An idler gear in a robot's wrist needs a fixed pin to turn on. The pin stands on a machined aluminium face, our datum, which has a 10 mm bore 5 mm deep with an M6 thread below it.

The gear runs on one 6201 bearing (12 × 32 × 10 mm), which must sit at 8 to 18 mm from the face. The gear itself starts at 6 mm, and the lip that retains its bearing has a 27 mm bore. The pin may touch only the bearing's inner ring, about 18 mm across. The ring must be clamped.

At the twist axis's peak torque the two meshes together push the gear sideways with up to 2.4 kN, in either direction. The pin runs in grease. Quantity: 800 a year.

The side load acts 13 mm above the face, so the pin must resist 2.4 kN × 13 mm = 31 N m of tipping. A 22 mm flange spreads its foot for this. One M6 through the middle, tightened to about 10 kN, keeps the whole foot in contact up to about 33 N m.

It is turned from C45, from both ends. A 4.5 mm spigot centres it in the bore without reaching the bottom. The flange ends at 5 mm, 1 mm short of the gear. A 17 mm shoulder then carries on to 8 mm, inside the gear's lip, and meets the inner ring alone.

The 12 mm seat ends at 17.5 mm, half a millimetre below the bearing's face, so a washer under the screw's head clamps the ring and not the pin. With its 6.6 mm hole, this seat bends at about 80 MPa.

The screw's head is 10 mm across and the ring's bore 12 mm, so the washer has to bridge the step between them. A soft one 2 mm thick would dish at about 7 kN and come down on the pin; it must be a hardened one, 17 mm across and 3 mm thick.

The model, in build123d:

```python
"""Idler pin. Its axis is Z; the face on which it stands is at Z = 78, and the bearing's seat points to +Z."""

import math
from build123d import *

LEAD_IN = 0.5
SLIP = 0.04
SLIDING = 0.02
XY = Plane.XY
CHEEK_Y = 78
IDLER_PIN = [(6.6, 73.5), (10 - SLIP, 73.5, LEAD_IN), (10 - SLIP, CHEEK_Y), (22, CHEEK_Y), (22, 83), (17, 83), (17, 86), (12 - SLIDING, 86),
             (12 - SLIDING, 95.5, LEAD_IN), (6.6, 95.5)]


def outline(points):
    """A closed outline through (x, y) corners; a third figure chamfers the corner, or rounds it if negative."""
    spots, runs = [Vector(p[0], p[1]) for p in points], []
    for k, (p, size) in enumerate(zip(spots, [p[2] if len(p) > 2 else 0 for p in points])):
        back, on = (spots[k - 1] - p).normalized(), (spots[(k + 1) % len(spots)] - p).normalized()
        half = math.radians(back.get_angle(on)) / 2
        leg = size if size >= 0 else -size / math.tan(half)
        crown = [p + (back + on).normalized() * (size - size / math.sin(half))] if size < 0 else []
        runs.append([p + back * leg, *crown, p + on * leg])
    return closed(runs)


def closed(runs):
    """The face inside arcs (three points) and lines (two), joined by straights."""
    edges = []
    for run, after in zip(runs, runs[1:] + runs[:1]):
        for part in (run, [run[-1], after[0]]):
            if (part[0] - part[-1]).length > 1e-6:
                edges.append(Edge.make_three_point_arc(*part) if len(part) == 3 else Edge.make_line(*part))
    return Face(Wire(edges))


def spin(profile, plane=XY, mode=Mode.ADD):
    """Revolves (diameter, z) corners about the plane's normal."""
    sketch = plane.location * Plane.XZ.location * outline([(p[0] / 2, *p[1:]) for p in profile])
    return revolve(sketch, Axis(plane.origin, plane.z_dir), mode=mode)


with BuildPart() as pin:
    spin(IDLER_PIN)

result = pin.part
```
